Four hollow pods carry the motors of a small indoor quadcopter and serve as its feet. Each needs a soft end that spares tables and floors and closes the pod from below.

Take z = 0 at the floor. The pod's lower edge is at z 0.8, 18 mm across outside. Its bore is 15.6 mm there and narrows by 0.5° a side going up. One side of the pod wall has a slot about 2.6 mm wide, open at the lower edge, for the motor's lead, which crosses above z 4.5; stay below that. A hard landing puts 10 N on each foot. The pad must stay in when the craft is dragged or lifted, and it should go in by hand, without glue or tools. Dry use, 0 to 40 °C. Quantity: 400,000 a year.

A soft plug that holds by its own squeeze needs no glue, so the pad is an injection-moulded TPE cup.

Its plug is 15.7 to 15.8 mm across, 0.2 mm over the bore. A rounded ring halfway up is 0.5 mm over and does most of the holding. The cup is hollow, with a wall of about 1.3 mm, so it gives way as it is pressed in, and its top edge is chamfered to find the bore. The ring stands only 0.16 mm proud of the plug, so the soft wall, 1.4 mm thick there, can squeeze past the steel and strip out of a straight-pull mould, even with the core still in the hollow.

The sole is 0.8 mm thick below the pod and 17.4 mm across at the floor, just inside the pod's 18 mm, so its edge doesn't catch. Its shoulder bears on the pod's rim, which takes the landing load; 10 N over the 52 mm² that the lead's slot leaves is only 0.2 MPa. The plug ends at z 3.6, clear of the lead.

CAD program (build123d, mm):

```python
"""Foot pad. A soft cup that plugs the pod, 0.2 over its bore and 0.5 at its ring"""

from math import radians, tan
from build123d import *

WALL = 1.2
DRAFT = 1
BOSS_DRAFT = 0.5
POD_FOOT = 0.8
POD_FOOT_R = 9
PAD_H = 3.6


def post(at, d, z0, z1, draft=BOSS_DRAFT):
    """A round boss or core pin from z0 to z1: d across at its tip z1, thicker toward its root."""
    root = d / 2 + abs(z1 - z0) * tan(radians(draft))
    plane = Plane((*at, z0), z_dir=(0, 0, z1 - z0))
    return Solid.make_cone(root, d / 2, abs(z1 - z0), plane) if draft else Solid.make_cylinder(d / 2, abs(z1 - z0), plane)


plug = 2 * (POD_FOOT_R - WALL) + 0.1
with BuildPart() as pad:
    add(post((0, 0), 2 * POD_FOOT_R - 0.6, POD_FOOT, 0, 10))
    add(post((0, 0), plug, POD_FOOT, PAD_H, DRAFT))
    chamfer(pad.edges().sort_by(Axis.Z)[-1], 0.4)
    with BuildSketch(Plane.XZ), Locations((plug / 2 - 0.42, (POD_FOOT + PAD_H) / 2)):
        Circle(0.6)
    revolve(axis=Axis.Z)
    add(post((0, 0), plug - 2.8, PAD_H + 1, 1.4, 2), mode=Mode.SUBTRACT)

result = pad.part
```
